6,400 small rollers a year, eight to a linear axis, each turning a sealing strip through 90°.

The strip is polyurethane with steel cords, 25 mm wide and 1 mm thick, pulled at about 20 N and moving at up to 0.5 m/s, back and forth. Each roller runs on a fixed 5 mm pin of unhardened steel, ISO 2338. Pins stand in pairs 55 mm apart, and the strip's inner faces on either side of a pair must be 75 mm apart. The cheeks that hold the pins leave 27.3 mm between them at the narrowest place the roller reaches.

Nobody can grease it once the axis is closed. A little oil mist may get in.

The diameter follows from the strip: 75 − 55 = 20 mm. At 0.5 m/s that is 0.5 / (π × 0.02) = 8 turns a second.

Two strip runs of 20 N at right angles press with 28 N. Over a 5 mm pin and 26.5 mm of length that is 0.2 MPa, so acetal can run dry on the steel pin and no bearing is needed. The bore is 5.15 mm, for 0.15 mm of play.

At 26.5 mm the roller is wider than the strip by 1.5 mm, and its 0.5 mm edge bevels still leave 25.5 mm of full diameter under it. Between the cheeks 0.4 mm remains at each side.

It is turned and drilled from rod in one chucking, which keeps bore and rim concentric, and then parted off.

The part in build123d (millimetres):

```python
"""Roller."""

from build123d import *

LEAD_IN = 0.5  # bevels on both rims and on one mouth of the bore
ROLLER_D = 20
ROLLER_L = 26.5
ROLLER_PLAY = 0.15
AXLE_D = 5
DOWN = (Align.CENTER, Align.CENTER, Align.MAX)


def lead_in(d, size=LEAD_IN):
    Cone(d / 2, d / 2 + size, size, align=DOWN, mode=Mode.SUBTRACT)


with BuildPart() as roller:
    Cylinder(ROLLER_D / 2, ROLLER_L)
    chamfer(roller.edges().filter_by(GeomType.CIRCLE), LEAD_IN)
    Hole((AXLE_D + ROLLER_PLAY) / 2)
    with Locations(Plane.XY.offset(ROLLER_L / 2)):
        lead_in(AXLE_D + ROLLER_PLAY)

result = roller.part
```
